The upper part of a router's left gantry column leans towards the table. We need the piece that closes this overhang on the table side and from below, and props the top plate's inner edge.

Datum: the column's lower rear corner, on the table side of its main wall. x points to the table, y forward, z up.
- Main wall: its face is x = 0.
- Back plate: inner face at y = 3.
- Front skin: inner face at y = 172 above z = 344, then sloping at 45° to y = 287 at z = 229, and straight below.
- Top plate: underside at z = 380, reaching to x = 33.
- The table's edge passes at x = 45. A fixed shield with its screws passes below, up to z = 166.

The top plate may bring 1.4 kN down. The column is welded and painted. 150 a year.

Side and floor of the overhang can be one folded piece, which saves a long weld on the corner nearest the table. I use 3 mm S235, laser-cut with a single right-angle bend.

The upright leg has its outer face at x = 33 mm, level with the top plate's edge and 12 mm from the passing table. It rises from z = 200 to 380 mm and carries the plate on its edge. If it took all 1.4 kN, its narrowest section, 168.6 x 3 mm, would see 2.8 MPa. The lower leg runs back to the main wall at z = 200 mm, 34 mm above the shield's screws. It holds the upright like a bracket, and is the harder worked of the two: without help from the back plate, 1.4 kN at 31.5 mm from the wall is 44 N m, which bends its 283.6 x 3 mm section with 104 MPa. S235 yields at 235 MPa, so 3 mm is enough.

The front edge follows the skin's slope, so the sheet is 168.6 mm deep at the top and 283.6 mm below. It stops 0.4 mm short of the skin, so it slides in from the table side without binding.

The model, in FreeCAD:

```python
"""Left column liner. Origin, x and z are those of the brief, but y points to the rear here, so the piece lies at negative y."""

import math
import FreeCAD as App
import Part
from FreeCAD import Vector

SHEET = 1.5
SKIN = 3
WELD_GAP = 0.4
COLUMN_Z = 552
COLUMN_TOP = 950
COLUMN_D = 290
COLUMN_H = COLUMN_TOP - COLUMN_Z
NECK_D = 175
OVERHANG, NOTCH_Z = 33, 200
BROW_Z = 230
NECK_Z = BROW_Z + COLUMN_D - NECK_D
COLUMN_TOP_T = 10
BEAM_FOOT_T = 8

WALL_TOP = COLUMN_H - BEAM_FOOT_T - COLUMN_TOP_T


def make_left_column_liner():
    inset = SKIN + WELD_GAP
    depth = COLUMN_D - inset
    neck_depth = NECK_D - inset

    # Bent section: wall, bend and foot
    r_in, r_out = SKIN, 2 * SKIN
    cx, cz = OVERHANG - r_out, NOTCH_Z + r_out
    c = math.cos(math.pi / 4)

    def p(x, z):
        return Vector(x, -SKIN, z)

    outer_bend = Part.Arc(p(OVERHANG, cz), p(cx + r_out * c, cz - r_out * c), p(cx, NOTCH_Z))
    inner_bend = Part.Arc(p(cx, NOTCH_Z + SKIN), p(cx + r_in * c, cz - r_in * c), p(OVERHANG - SKIN, cz))
    section = Part.Wire([
        Part.LineSegment(p(OVERHANG, WALL_TOP), p(OVERHANG, cz)).toShape(),
        outer_bend.toShape(),
        Part.LineSegment(p(cx, NOTCH_Z), p(0, NOTCH_Z)).toShape(),
        Part.LineSegment(p(0, NOTCH_Z), p(0, NOTCH_Z + SKIN)).toShape(),
        Part.LineSegment(p(0, NOTCH_Z + SKIN), p(cx, NOTCH_Z + SKIN)).toShape(),
        inner_bend.toShape(),
        Part.LineSegment(p(OVERHANG - SKIN, cz), p(OVERHANG - SKIN, WALL_TOP)).toShape(),
        Part.LineSegment(p(OVERHANG - SKIN, WALL_TOP), p(OVERHANG, WALL_TOP)).toShape(),
    ])
    liner = Part.Face(section).extrude(Vector(0, SKIN - depth, 0))

    # Room in front of the neck, above the 45 degree brow
    over = 10
    points = [
        (-depth - over, BROW_Z - SHEET - over),
        (-neck_depth, NECK_Z - SHEET),
        (-neck_depth, WALL_TOP + over),
        (-depth - over, WALL_TOP + over),
    ]
    points.append(points[0])
    outline = Part.makePolygon([Vector(-over, y, z) for y, z in points])
    front = Part.Face(outline).extrude(Vector(OVERHANG + 2 * over, 0, 0))
    return liner.cut(front)


result = make_left_column_liner()
Part.show(result)
```
